- Carries one suction cup below a bottle gripper and leads vacuum to it.
- Datum: the underside of the gripper's plastic floor, z up.
- Floor: 3 mm thick with a Ø8.6 hole.
- Above it, from z 3: an aluminium vacuum manifold with an M8 thread, 10 mm deep. Floor and manifold have to be held together here.
- The cup's M5 stud, 5 mm long, enters from below at z −22.
- A restrictor screw, M5 × 5, has to sit in the air path and be changeable from below.
- Load: 15 N of pull and 0.2 N m of bending from a swinging bottle.
- Three per gripper, 150 a year.

One turned piece does three jobs: it clamps, carries and conducts air. Aluminium keeps the tool light.

The Ø16 shoulder bears on the floor and pulls it against the manifold through 9 mm of M8 thread. Between them the stem is relieved to Ø6.2, which frees the thread's run-out and clears the Ø8.6 hole. This neck, with its Ø4.2 air bore, is the weakest section: 0.2 N m gives 200 / 18.5 = 11 MPa. The M8 thread goes in with thread sealant, as a parallel thread alone lets air past.

Below the shoulder the stem is Ø10, which leaves 2.5 mm round the M5 thread. That thread is 13 mm deep. The cup's stud takes the first 5 mm, and the restrictor sits 6 to 11 mm in, so it comes out downward once the cup is off. A 45° cone joins stem and shoulder.

A stem that is round all over can't be tightened: it gives a spanner no hold, neither to clamp the floor nor to keep the stem still while cup or restrictor is unscrewed. So the shoulder has two opposite flats, 13 mm across, milled over its full height and out through the cone; beside the Ø8.6 hole they leave 2.2 mm of bearing face.

The part in build123d (millimetres):

```python
"""Cup stem."""

from math import dist, radians, tan
from build123d import *

STEM_TAP = 13
STEM_L = 22
STEM_FLATS = 13  # across the shoulder's two flats
CUT = Mode.SUBTRACT


def broken(corners):
    """An outline in which a corner's third number is its chamfer."""
    out = []
    for before, corner, after in zip(corners[-1:] + corners[:-1], corners, corners[1:] + corners[:1]):
        if len(corner) == 2:
            out.append(corner)
            continue
        for other in (before, after):
            share = corner[2] / dist(corner[:2], other[:2])
            out.append(tuple(c + (o - c) * share for c, o in zip(corner[:2], other[:2])))
    return out


def outline(corners, plane=Plane.XY, radius=0):
    with BuildSketch(plane) as sketch:
        with BuildLine():
            Polyline(*broken(list(corners)), close=True)
        make_face()
        if radius:
            fillet(sketch.vertices(), radius)
    return sketch.sketch


def turn(section, mode=Mode.ADD):
    """Revolves a section of (radius, z) about z."""
    revolve(outline(section, Plane.XZ), Axis.Z, mode=mode)


def drill(holes):
    """Cuts a table of holes into the part being built."""
    tools = []
    for h in holes:
        r, depth = h["d"] / 2, h["depth"]
        wall = [(r, 0), (r, depth)]
        if "tap" in h:
            wall = [(h["tap"] / 2, 0), (h["tap"] / 2, h["thread"])] + [(r, h["thread"]), (r, depth)] * h["blind"]
        if "countersink" in h:
            wall[:1] = [(h["countersink"] / 2, 0), (r, h["countersink"] / 2 - r)]
        if "counterbore" in h:
            across, deep = h["counterbore"]
            wall[:1] = [(across / 2, 0), (across / 2, deep), (r, deep)]
        point = r / tan(radians(59)) if h.get("blind") else 0
        tool = revolve(outline([(0, 0), *wall, (0, depth + point)], Plane.XZ), Axis.Z, mode=Mode.PRIVATE)
        tools.append(Plane(h["at"], z_dir=h["along"]) * tool)
    add(tools, mode=CUT)


STEM_THREAD, STEM_RELIEF = (8, 3, 12), 3.1  # M8, from, to
STEM_SECTION = [(2.1, STEM_TAP - STEM_L), (2.5, STEM_TAP - STEM_L), (2.5, -STEM_L), (5, -STEM_L, 0.5), (5, -8), (8, -5), (8, 0, 0.3), (STEM_RELIEF, 0), (STEM_RELIEF, STEM_THREAD[1]), (4, STEM_THREAD[1]), (4, STEM_THREAD[2], 0.8), (2.1, STEM_THREAD[2])]
section = STEM_SECTION
holes = ()

with BuildPart() as part:
    turn(section)
    with Locations(*[(s * (STEM_FLATS / 2 + 5), 0, -4) for s in (-1, 1)]):  # flats for a spanner, run out in the cone
        Box(10, 20, 10, mode=CUT)
    if holes:
        drill(holes)

result = part.part
```
